The boat's electronics hang under its flat aluminium roof, which is the lid. Design the watertight tray, 20 a year; no costly tool.

Datum: centre of the sealing face; x port, y aft, z up, mm.
- Inside: a board plate 200 x 192, boards and plugs, 70 high in all.
- Seal: sponge 14.5 wide round the outer edge, set by steel rings of 6 mm that pass the rim at (±128, ±37), (±128, ±110), (0, ±145), (±80, ±145). A metal frame presses the rim from below.
- M12 fittings: fore wall x 62, −18, −48, −78 at z −44, −33, −29, −42; port wall y −44 and 50, starboard wall y 50, all at z −44; aft wall x 60, z −38.
- Switch, 16 mm: aft wall x −55, z −38.

Room: 275 x 310 over the rim, 80 deep. Sun, spray, IP67.

At twenty a year I vacuum form the tray over one simple tool, in ASA, which stands the sun. A drawn sheet has no seam to leak.

Inside it measures 230 x 264 mm at the mouth and 72 deep. The walls lean 3 degrees so that it leaves the tool, with 16 mm corners and an 8 mm radius round the floor, so that no sharp edge of the tool marks or weakens the sheet. It thins most at the corners beside the rim, where it meets the tool last. The wall is 2.3 mm.

The rim is 20 mm wide and 2.2 thick, 270 x 304 over all. It carries the 14.5 mm seal, and nearly all the rest is the 5.3 mm radius into the wall. Fourteen 6.6 mm holes clear the steel rings, so the screws clamp metal and the plastic only presses the sponge.

The nine fittings go through drilled holes, 12.2 mm for M12 and 16.2 for the switch. They are square to the leaning walls, so that their washers lie flat.

CAD program (build123d, mm):

```python
"""Box. Vacuum formed; the boat's roof is its lid, and the box comes down with all the boards in it."""

import math
from build123d import *

SIDES = (1, -1)
CLEAR = {2.5: 2.9, 3: 3.4, 4: 4.5, 5: 5.5, 6: 6.6}  # clearance holes
RING_D = 6
BOX_W = 230
BOX_L = 264
BOX_H = 72
BOX_DRAFT = 3
BOX_T = 2.3
BOX_FLANGE_T = 2.2
BOX_CORNER = 16
BOX_EDGE = 8
BOX_THROAT = 3
BOX_FLANGE = 20
BOX_SCREW_EDGE = 7
BOX_SCREWS = [(i * (BOX_W / 2 + BOX_FLANGE - BOX_SCREW_EDGE), y) for i in SIDES for y in (-110, -37, 37, 110)] + [(x, j * (BOX_L / 2 + BOX_FLANGE - BOX_SCREW_EDGE)) for j in SIDES for x in (-80, 0, 80)]
FORE = (0, -1, 0)
AFT = (0, 1, 0)
PORT = (1, 0, 0)
STARBOARD = (-1, 0, 0)
GLAND_HOLE = 12.2
BOX_PORTS = {  # wall, place along it, height, hole
    "starboard harness": (FORE, 62, -44, GLAND_HOLE),
    "port harness": (PORT, -44, -44, GLAND_HOLE),
    "port coax": (PORT, 50, -44, GLAND_HOLE),
    "starboard coax": (STARBOARD, 50, -44, GLAND_HOLE),
    "port probe": (FORE, -78, -42, GLAND_HOLE),
    "starboard probe": (FORE, -48, -29, GLAND_HOLE),
    "stop": (AFT, 60, -38, GLAND_HOLE),
    "vent": (FORE, -18, -33, GLAND_HOLE),
    "switch": (AFT, -55, -38, 16.2),
}


def tan(degrees):
    return math.tan(math.radians(degrees))


def facing(point, way, across=None):
    """A place whose z axis points the given way."""
    return (Plane(point, across, way) if across else Plane(point, z_dir=way)).location


def box_body(grow=0):
    """The box's room, or grown by its wall the outside."""
    spread = grow / math.cos(math.radians(BOX_DRAFT))
    with BuildPart() as body:
        with BuildSketch():
            RectangleRounded(BOX_W + 2 * spread, BOX_L + 2 * spread, BOX_CORNER + spread)
        extrude(amount=-BOX_H - grow, taper=BOX_DRAFT)
        fillet(body.edges().group_by(Axis.Z)[0], BOX_EDGE + grow)
    return body.part


def box_flange(width, holes):
    """A band of that width inside the flange's edge, with the screws' holes."""
    w, l, r = BOX_W + 2 * BOX_FLANGE, BOX_L + 2 * BOX_FLANGE, BOX_CORNER + BOX_FLANGE
    with BuildSketch() as band:
        RectangleRounded(w, l, r)
        if width:
            RectangleRounded(w - 2 * width, l - 2 * width, r - width, mode=Mode.SUBTRACT)
        with Locations(BOX_SCREWS):
            Circle(holes / 2, mode=Mode.SUBTRACT)
    return band.sketch


def box_port(name):
    """A place on the box's drafted outside, its z axis pointing out."""
    way, along, z, _ = BOX_PORTS[name]
    out = (BOX_W if way[0] else BOX_L) / 2 + BOX_T / math.cos(math.radians(BOX_DRAFT)) + z * tan(BOX_DRAFT)
    point = (way[0] * out, along, z) if way[0] else (along, way[1] * out, z)
    return facing(point, (way[0], way[1], -tan(BOX_DRAFT)), (way[1], -way[0], 0))


def at_box_wall(edge):
    return abs(edge.center().X) < BOX_W / 2 + 2 * BOX_T and abs(edge.center().Y) < BOX_L / 2 + 2 * BOX_T


with BuildPart() as box:
    extrude(box_flange(0, CLEAR[RING_D]), -BOX_FLANGE_T)
    add(box_body(BOX_T))
    fillet(box.edges().filter_by_position(Axis.Z, -BOX_FLANGE_T - 0.01, -BOX_FLANGE_T + 0.01).filter_by(at_box_wall), BOX_THROAT)
    add(box_body(), mode=Mode.SUBTRACT)
    fillet(box.edges().group_by(Axis.Z)[-1].filter_by(at_box_wall), BOX_THROAT + BOX_T)
    for name, (*_, d) in BOX_PORTS.items():
        with Locations(box_port(name)):
            Cylinder(d / 2, 4 * BOX_T, mode=Mode.SUBTRACT)

result = box.part
```
